- Ten a year, two on each workboat-served oyster raft.
- Holds a stop-button station where a standing worker can hit it.
- Stands on the flat top of a welded aluminium beam, 50 wide. Heights count from that face; the deck's surface is at 30.
- The station's middle is at 730. Its case is 170 high and 68 wide, with two M6 holes 220 apart, one above the other. It is bolted on from the front.
- The station's cable comes up the outside and is tied on.
- A worker may lean on the station with 300 N.
- Rain and salt spray, with frost to -10 °C.

A lean of 300 N at 730 puts 219 N m into the foot. Square tube 40 x 40 x 2 in 6061-T6 fits on the 50 mm beam with 5 mm a side for the weld. It can simply be sawn to 870.

The station's bolts fall at 620 and 840. They can't be held from inside a closed tube, so one wall has two 9 mm holes for M6 rivet nuts. The length leaves 30 above the upper one, and a standard plug can close the top.

Water that still gets in would freeze at the foot, so an 8 mm drain goes through the same wall, centred 10 above the beam. That is also the weakest section: 216 N m there gives 68 MPa, against roughly 105 for this alloy after welding. A thicker wall isn't needed.

The model, in build123d:

```python
"""Station post."""

from build123d import *

DECK_T = 30
DRAIN_D = 8
DECK_NUT_D = 9
STATION_HOLES = 220
STATION_Z = 700
STATION_POST = 40
STATION_POST_T = 2
STATION_POST_L = 870


def box_section(w, h, wall, length):
    """A length of box section along z, about its middle."""
    with BuildPart() as tube:
        with BuildSketch():
            Rectangle(w, h)
            Rectangle(w - 2 * wall, h - 2 * wall, mode=Mode.SUBTRACT)
        extrude(amount=length / 2, both=True)
    return tube.part


def drilled(at, along, d, depth):
    """The room that a drill leaves, to be subtracted."""
    return Solid.make_cylinder(d / 2, depth, Plane(origin=at, z_dir=along))


STATION_SCREWS = [(s * STATION_HOLES / 2, 0) for s in (-1, 1)]
STATION_POST_HOLES = [(1.25 * DRAIN_D, DRAIN_D), *((DECK_T + STATION_Z + z, DECK_NUT_D) for z, _ in STATION_SCREWS)]  # height and diameter

with BuildPart() as upright:
    add(Pos(0, 0, STATION_POST_L / 2) * box_section(STATION_POST, STATION_POST, STATION_POST_T, STATION_POST_L))
    add([drilled((STATION_POST / 2, 0, z), (-1, 0, 0), d, STATION_POST_T) for z, d in STATION_POST_HOLES], mode=Mode.SUBTRACT)

result = upright.part
```
